We need a small support that carries the cable clamps beside a welding robot's shoulder, where the harness and the welding cable leave the turning turret for the arm. Datum is the turret's vertical axis, x forward, y left. The support lies on a flat machined face of the turret, which ends at a round edge of 150 mm radius. The face runs from x 62 to 140 and inward to y −74. Two M6 tapped holes are at x 80, y −112 and x 104, y −88. The two cable clamps share one M6 screw at x 81, y −152, beyond that edge, and its nut must be reachable from below. Both cables run along y. Allow 100 N in any direction at the clamp screw, for arm movement and for people pulling. Weld spatter and dust. 1,200 a year.

The clamp point hangs past the turret's edge: at x 81 the edge is at y −√(150² − 81²) = −126, so the overhang is 26 mm. Everything else lies in one plane, so a flat plate does it with no bend.

I cut it by laser from 4 mm mild steel. An upward pull bends it most at the nearer turret screw, 40 mm from the load, where 38 mm of width is left: 100 × 40 / (38 × 4² / 6) = 39 MPa, which mild steel carries easily.

All three holes are 6.6 mm, the normal clearance for M6. The plate reaches y −163, which leaves 11 mm beyond the clamp screw. Corners have 8 mm radii, as cables and hands pass close by. It is tumbled to take off the burrs and then powder-coated against rust.

The part in OpenSCAD (millimetres):

```openscad
// Outrigger.

$fn = 96;
eps = 0.01;

CLEARANCE = 6.6;  // M6
SHEET = 4;

// From a P-clip's screw to the middle of its loop.
function clip_reach(bore) = bore / 2 + 10;

HARNESS_WAY = [100, 287];
OUTRIGGER_SCREWS = [[80, -112], [104, -88]];
TRUNK_CLIP = 18;
OUTRIGGER_CLIP = [HARNESS_WAY[0] - clip_reach(TRUNK_CLIP), -152];
OUTRIGGER = [[68, -78], [114, -78], [114, -100], [108, -163], [68, -163]];
CORNER_R = 8;

difference() {
    linear_extrude(SHEET)
        offset(r = CORNER_R) offset(delta = -CORNER_R)
            polygon(OUTRIGGER);
    for (spot = [each OUTRIGGER_SCREWS, OUTRIGGER_CLIP])
        translate([spot[0], spot[1], -eps])
            cylinder(d = CLEARANCE, h = SHEET + 2 * eps);
}
```
